- Where it works: on a standing ball screw of 40 mm diameter, between the screw's end support and an elastomer buffer sleeve.
- Job: hold the sleeve in place when a travelling column runs into it.
- From the support's flat inner face, the sleeve's near end is 170 mm away. The sleeve measures 40 mm inside and 60 mm outside.
- Load: 300 kg at 1 m/s, stopped in 21 mm, peaks at 14.3 kN. The drive adds 5.4 kN, so take 20 kN along the axis.
- It is slid on from the screw's end before the support is fitted.
- 40 a year.

The part is a spacer in compression that must slip over a 40 mm screw and back a 60 mm sleeve. A stock steel tube of 60.3 x 10 mm suits both: its bore is 40.3 mm, which leaves 0.15 mm of play all round, and its end covers the sleeve's whole ring. It only has to be sawn square to 170 mm and deburred, but from a length whose bore has been gauged, because the tolerance of stock tube is wider than that play.

The ring's area is π / 4 x (60.3² - 40.3²) = 1,580 mm², so 20 kN gives 13 MPa. A thinner wall would carry the load too, but it would either sit loose on the screw or press on only part of the elastomer.

S235 is enough at this stress. Paint keeps the rust off.

CAD program (CadQuery, mm):

```python
"""X buffer tube. Backs the right sleeve against the screw's support.

Drawn where it sits along the screw, whose axis is z: the sleeve ends at z = 2700, and the support's inner face is at z = 2870.
"""

import cadquery as cq

X_SUPPORT_X, X_SUPPORT_W = (-158, 2900), 60
X_SLEEVE, X_SLEEVE_TUBE, X_END = (60, 80), (60.3, 10), 2420  # a sleeve at each end of the screw stops the column from full speed in 21 mm
X_HOUSING_X = (150, 210)
X_BEARING = (75, 115, 20)
X_PULLEY_X = 95


def span(pair):
    return pair[1] - pair[0]


X_NUT_X = (X_PULLEY_X - 15, X_HOUSING_X[0] + 2 * X_BEARING[2] + 10)
X_SLEEVE_X = (X_SUPPORT_X[0] + X_SUPPORT_W / 2, X_END + X_NUT_X[1])

X_SLEEVE_TUBE_X = (X_SLEEVE_X[1] + X_SLEEVE[1], X_SUPPORT_X[1] - X_SUPPORT_W / 2)

result = (
    cq.Workplane("XY", origin=(0, 0, X_SLEEVE_TUBE_X[0]))
    .circle(X_SLEEVE_TUBE[0] / 2)
    .circle(X_SLEEVE_TUBE[0] / 2 - X_SLEEVE_TUBE[1])
    .extrude(span(X_SLEEVE_TUBE_X))
)
```
